- Closes the rear of a small brushed motor and holds its two live terminal posts.
- Datum: shoulder inside the motor can; distances run rearward.
- Steel can: bore 15.2 behind the shoulder. Its rim, between 1.5 and 2.2, is rolled in over this part.
- Encoder sleeve: bore 14.6, from 2.2 on; it is centred here.
- Posts: opposite each other, 4.8 from the axis. Shank 1.4; head 2 across with a flat 0.75 from its centre, underside at 3.1. The flat faces outward, turned 12° from the radius, and sets the brush's angle.
- Commutator: 4.2 diameter, ends at 2.6. A thin tube slipped over it from behind holds the brushes apart while the cap goes on.
- Rotor parts up to 7.8 across turn inside. The 2 mm motor shaft runs on rearward through the middle of this part, to the encoder.
- Wires are soldered to the posts afterwards.
- 12 V; 500 a year.

It must insulate the posts from the can and stay firm while wires are soldered to them. PPS with 40% glass does both. Moulding also forms the keyed seats; the gate is on the rear face, so no stub fouls the can.

The rim is 15.05 mm and enters the can with 0.15 mm of play. Behind it a short cone drops to 14.45 mm: the can's edge is rolled onto that cone, and the same 14.45 mm spigot centres the encoder sleeve.

Inside is a 12.4 mm room with walls of 1 to 1.3 mm and a 1.2 mm floor. Each post has a 1.45 mm hole and a D-shaped pocket 0.4 mm deep, so the post can't turn and its brush keeps its angle. A 0.35 mm fillet stiffens the floor's corner and stays clear of the pockets.

The 5 mm centre hole lets the brush-spreading tube out again over the 4.2 mm commutator.

CAD program (FreeCAD, mm):

```python
"""Brush cap. z points forward, into the motor; z = 0 lies 1.5 behind the shoulder in the can."""

import math
import FreeCAD as App
import Part
from FreeCAD import Vector

LEAD_IN = 0.3  # on the outside corners at both ends
MOULD_PLAY = 0.15
CAN_REAR_D, RIM_L, ROLL_L = 15.2, 0.7, 0.45  # the rear seat, whose rim is rolled over the brush cap
COMMUTATOR_D = 4.2
CAP_FRONT_L, CAP_REAR_L, CAP_FLOOR_T, CAP_ROOM_D = 1.5, 1.7, 1.2, 12.4
CAP_HOLE_D = 5  # passes the thin tube that holds the brushes apart while the cap goes on
CAP_FILLET = 0.35
POST_R = 4.8
POST_HEAD = (2, 2)
POST_D = 1.4
POST_FLAT, POST_SUNK = 0.75, 0.4  # the head's flat sets the brush's angle, and keys the post in the cap's floor
POST_PLAY = 0.05  # in the cap, filled with epoxy
BRUSH_OFFSET = 1.1
BRUSH_LEAN = math.degrees(math.asin((COMMUTATOR_D / 2 - BRUSH_OFFSET) / POST_R))
HOOD_BORE = 14.6
CAP_D, CAP_SPIGOT_D = CAN_REAR_D - MOULD_PLAY, HOOD_BORE - MOULD_PLAY

Z = Vector(0, 0, 1)


def contour(corners):
    """The (diameter, z) points of a turned outline. A third number chamfers that corner."""
    points = []
    for k, (d, z, *size) in enumerate(corners):
        if not size:
            points.append((d, z))
            continue
        for next_d, next_z, *_ in (corners[k - 1], corners[(k + 1) % len(corners)]):
            run = math.hypot((next_d - d) / 2, next_z - z)
            points.append((d + (next_d - d) * size[0] / run, z + (next_z - z) * size[0] / run))
    return points


def half_section(*corners):
    """The face that is revolved about z."""
    points = [Vector(d / 2, 0, z) for d, z in contour(corners)]
    return Part.Face(Part.makePolygon(points + points[:1]))


POST_PLACES = [App.Placement(Vector(0, 0, 0), App.Rotation(Z, angle))
               * App.Placement(Vector(0, POST_R, 0), App.Rotation(Z, BRUSH_LEAN)) for angle in (0, 180)]
CAP_CONE_Z = -ROLL_L * MOULD_PLAY / (CAN_REAR_D - CAP_SPIGOT_D)

rear = -RIM_L - CAP_REAR_L
floor = rear + CAP_FLOOR_T
cap = half_section((CAP_ROOM_D, CAP_FRONT_L), (CAP_D, CAP_FRONT_L, LEAD_IN), (CAP_D, CAP_CONE_Z), (CAP_SPIGOT_D, -ROLL_L),
                   (CAP_SPIGOT_D, rear, LEAD_IN), (CAP_HOLE_D, rear), (CAP_HOLE_D, floor), (CAP_ROOM_D, floor)
                   ).revolve(Vector(0, 0, 0), Z, 360)
cap = cap.makeFillet(CAP_FILLET, [e for e in cap.Edges if isinstance(e.Curve, Part.Circle)
                                  and abs(e.Curve.Radius - CAP_ROOM_D / 2) < 0.01
                                  and abs(e.Curve.Center.z - floor) < 0.01])

head_r = (POST_HEAD[0] + POST_PLAY) / 2
flat_x = math.sqrt(head_r**2 - POST_FLAT**2)
seat_z = floor - POST_SUNK
start, end = Vector(flat_x, POST_FLAT, seat_z), Vector(-flat_x, POST_FLAT, seat_z)
outline = Part.Wire([Part.Arc(start, Vector(0, -head_r, seat_z), end).toShape(), Part.LineSegment(end, start).toShape()])
seat = Part.Face(outline).extrude(Vector(0, 0, POST_SUNK))
hole = Part.makeCylinder((POST_D + POST_PLAY) / 2, CAP_FLOOR_T, Vector(0, 0, rear))
for place in POST_PLACES:
    cap = cap.cut(seat.transformed(place.toMatrix()))
    cap = cap.cut(hole.transformed(place.toMatrix()))

result = cap
Part.show(result)
```
